This is the lower half of a valve's position box: IP65, 230 V, 3,000 a year. Datum: the switch shaft's axis and the lid joint (z 0), y to the back.

- **Bracket:** flat at z −28, with 6.6 mm holes on a 50 mm circle at 45 degrees.
- **Shaft:** 10 mm, in a bush 12 mm outside and 10 mm long. Its clips sit just above z −17.5 and just below −28.
- **Microswitches, M3:** one on z −10.65 at (26.65, −17) and (16.35, 5.2); one on z −3.65 at the same points with x negative.
- **Terminal strip, M3:** on z −5.5 at (±7, 33).
- **Cable glands:** M20 × 1.5, one from each side, y 34, z −13.5.
- **Lid:** 45 mm radius in front, 80 mm wide behind, back to y 58. Its O-ring runs 3 mm inside that edge. It has 5.5 mm holes at (±35, −35) and (±35, 53).

Switches and terminals sit at three heights, each on its own posts. A die forms all of these at once, so I cast the base in A380 with walls of 2.5 mm.

The rim is 6 mm wide, with the lid's O-ring along its middle. The M5 lid screws go into ears outside the seal, so water in their holes cannot get in.

Round the shaft the bowl is 20 mm deep outside. The back goes down to 27.5 mm, because the M20 holes reach z −23.5. Thick blocks at the sides give the glands about 11 mm of thread, where the wall alone would give 2.5.

The M6 holes for the bracket end at z −15.4 with their drill points, above the bowl's floor at −17.5. Bosses therefore rise to z −14 inside and keep them blind. Ribs join these bosses underneath, and a 20 mm hub between them holds the shaft's bush.

A metal box with 230 V inside must be earthed, so one more post is tapped M4.

The model, in build123d:

```python
"""Switch base."""

from collections import namedtuple
from math import ceil, cos, pi, radians, tan
from build123d import *

UP = (0, 0, 1)
DOWN = (0, 0, -1)
SIDES = (-1, 1)
CORNERS = [(a, b) for a in SIDES for b in SIDES]
FOOT = (Align.CENTER, Align.CENTER, Align.MIN)
CUT, KEEP = Mode.SUBTRACT, Mode.INTERSECT
Holes = namedtuple("Holes", "kind d depth way places")  # kind: drill, flat, ream, bore, tap, port (tapped, with a flat floor), or lead (the cone that leads a seal into a bore)
G18, G14, GLAND = 9.73, 13.16, 20
PITCH = {3: 0.5, 4: 0.7, 5: 0.8, 6: 1, 8: 1.25, G18: 0.907, G14: 1.337, GLAND: 1.5}
DRAFT = 1.5
DIE_STOCK = 0.6
LEAD_SLOPE = tan(radians(30))
F05 = [(25 * a * cos(pi / 4), 25 * b * cos(pi / 4)) for a, b in CORNERS]  # ISO 5211 F05: four M6 on 50
BOX_R = 45
BOX_W = 80
BOX_BACK = 58
BOX_CORNER = 24
BOX_WALL = 2.5
BOX_RIM = 12
BOWL_H = 20
BASE_H = 28
LID_SCREWS = [(35 * s, y) for s in SIDES for y in (-35, 53)]
ENTRY_X, ENTRY_Y, ENTRY_Z = 45, 34, -13.5
SPINDLE_D = 10
SPINDLE_BUSH_D = 12
HUB_TOP = -17.5
SWITCH_X = 21.5
SWITCH_T = 10.3
SWITCH_Z = {1: -5.5, -1: 1.5}
SWITCH_HOLES = [(5.15, -17), (-5.15, 5.2)]
STRIP_Y = 33
STRIP_Z = -5.5
STRIP_SCREW_X = 7
EARTH = (0, 18.5, -10)
POSTS = [(s * (SWITCH_X + x), y, z - SWITCH_T / 2) for s, z in SWITCH_Z.items() for x, y in SWITCH_HOLES] + [(s * STRIP_SCREW_X, STRIP_Y, STRIP_Z) for s in SIDES]
BASE_HOLES = [Holes("ream", SPINDLE_BUSH_D, 12, DOWN, [(0, 0, HUB_TOP)]), Holes("tap", 5, 16, DOWN, [(x, y, 0) for x, y in LID_SCREWS]),
              Holes("tap", 3, 6.5, DOWN, POSTS), Holes("tap", 4, 6.5, DOWN, [EARTH]), Holes("tap", 6, 9.5, UP, [(x, y, -BASE_H) for x, y in F05]),
              *[Holes("port", GLAND, 19, (-s, 0, 0), [(s * ENTRY_X, ENTRY_Y, ENTRY_Z)]) for s in SIDES]]


def rod(d, length, places=((0, 0, 0),), way=UP, mode=Mode.ADD, draft=0):
    with Locations(*[Plane(p, z_dir=way) for p in places]):
        if draft:
            Cone(d / 2, d / 2 - length * tan(radians(draft)), length, align=FOOT, mode=mode)
        else:
            Cylinder(d / 2, length, align=FOOT, mode=mode)


def block(size, *places, mode=Mode.ADD):
    with Locations(*places):
        Box(*size, align=FOOT, mode=mode)


def pilot(h):
    """Diameter and depth of the drill that makes or prepares a hole."""
    if h.kind in ("tap", "port"):
        return round(h.d - PITCH[h.d] + 0.01, 1), h.depth + 1.6 * PITCH[h.d]
    return {"ream": (ceil(2 * h.d - 1) / 2 if h.d > 13 else round(h.d - 0.2, 1), h.depth + 0.6), "bore": (ceil(2 * h.d - 1) / 2, h.depth)}.get(h.kind, (h.d, h.depth))


def drill(table):
    for h in table:
        d, depth = pilot(h)
        point = d / 2 / tan(radians(59)) if h.kind in ("drill", "ream", "tap") else 0
        side = [(d / 2 + depth * LEAD_SLOPE, 0)] if h.kind == "lead" else [(h.d / 2, 0), (h.d / 2, h.depth), (d / 2, h.depth)]
        tool = spun(dict.fromkeys([(0, 0), *side, (d / 2, depth), (0, depth + point)]))
        with Locations(*[Plane(p, z_dir=h.way) for p in h.places]):
            add(tool, mode=CUT)


def rounded(points):
    """A polygon; a third number rounds that corner."""
    with BuildSketch() as sketch:
        with BuildLine():
            Polyline([p[:2] for p in points], close=True)
        make_face()
        for p in points:
            if p[2:]:
                fillet(sketch.vertices().sort_by_distance((*p[:2], 0))[0], p[2])
    return sketch.sketch


def spun(points):
    with BuildPart() as part:
        with BuildSketch(Plane.XZ):
            add(rounded(points))
        revolve()
    return part.part


def box_plan(inset=0):
    with BuildSketch() as sketch:
        Circle(BOX_R - inset)
        half, back = BOX_W / 2 - inset, BOX_BACK - inset
        add(rounded([(-half, 0), (half, 0), (half, back, BOX_CORNER - inset), (-half, back, BOX_CORNER - inset)]))
        fillet([v for v in sketch.vertices() if 5 < v.Y < 25], 10 + inset)
    return sketch.sketch


def ears(width):
    with BuildSketch() as sketch:
        for x, y in LID_SCREWS:
            SlotCenterPoint((x * 0.95, y - 1.75 * y / abs(y)), (x, y), width)
    return sketch.sketch


def entry_core(side):
    with BuildPart() as part:
        rod(pilot(BASE_HOLES[-1])[0] - 1.3, 100, [(side * (ENTRY_X - 17), ENTRY_Y, ENTRY_Z)], (side, 0, 0), draft=-DRAFT)
    return part.part


def base_casting(stock=DIE_STOCK):
    with BuildPart() as part:
        for plan, depth in ((box_plan(), 5), (box_plan(1), BOX_RIM), (ears(11.5), BOX_RIM + 2)):
            extrude(Pos(0, 0, stock) * plan, -depth - stock, taper=DRAFT)
        with BuildSketch(Plane.XY.offset(stock)):
            with Locations((0, ENTRY_Y)):
                RectangleRounded(2 * ENTRY_X + 2, 29, 3)
        extrude(amount=0.5 - BASE_H - stock, taper=1.1)
        for wall, mode in ((0, Mode.ADD), (BOX_WALL, CUT)):
            r = BOX_R - 3.5 - wall
            add(spun([(0, stock), (r, stock), (r - 0.6, -BOX_RIM), (r - 4, wall - BOWL_H, 4 - wall), (0, wall - BOWL_H)]), mode=mode)
            with BuildSketch(Plane.XY.offset(stock)):
                half = BOX_W / 2 - 3.5 - wall
                add(rounded([(-half, 20 + wall, 3), (half, 20 + wall, 3), *[(s * half, BOX_BACK - 3.5 - wall, BOX_CORNER - 3.5 - wall) for s in (1, -1)]]))
            extrude(amount=wall + 0.5 - BASE_H - stock, taper=2, mode=mode)
        for d, top, places in ((20, HUB_TOP, [(0, 0)]), (11, -14, F05)):
            rod(d, BASE_H - BOWL_H + 1 + stock, [(x, y, 1 - BOWL_H) for x, y in places], DOWN, draft=2)
            rod(d, top + BOWL_H - 1, [(x, y, 1 - BOWL_H) for x, y in places], draft=4)
        with BuildSketch(Plane.XY.offset(1 - BOWL_H)):  # ribs between the feet
            RectangleRounded(2 * F05[3][0] + 3.5, 2 * F05[3][1] + 3.5, 4)
            RectangleRounded(2 * F05[3][0] - 3.5, 2 * F05[3][1] - 3.5, 1, mode=CUT)
            split(bisect_by=Plane.XZ.offset(-F05[3][1] + 3))
        extrude(amount=BOWL_H - BASE_H, taper=3)
        for x, y, z in POSTS + [EARTH]:
            floor = 2 - BASE_H if y == STRIP_Y else 1 - BOWL_H
            rod(6.5 + 1.5 * (x == 0), z - floor, [(x, y, z)], DOWN, draft=-2)
        add([entry_core(s) for s in SIDES], mode=CUT)
        rod(3.7, BOX_RIM, [(x, y, stock) for x, y in LID_SCREWS], DOWN, CUT, 3)
        rod(SPINDLE_D, 8, [(0, 0, HUB_TOP)], DOWN, CUT, 4)
        rod(4.5, 10, [(x, y, -BASE_H - stock) for x, y in F05], UP, CUT, 3)
    return part.part


with BuildPart() as part:
    add(base_casting())
    block((2 * ENTRY_X, 200, BASE_H), (0, 0, -BASE_H), mode=KEEP)
    drill(BASE_HOLES)

result = part.part
```
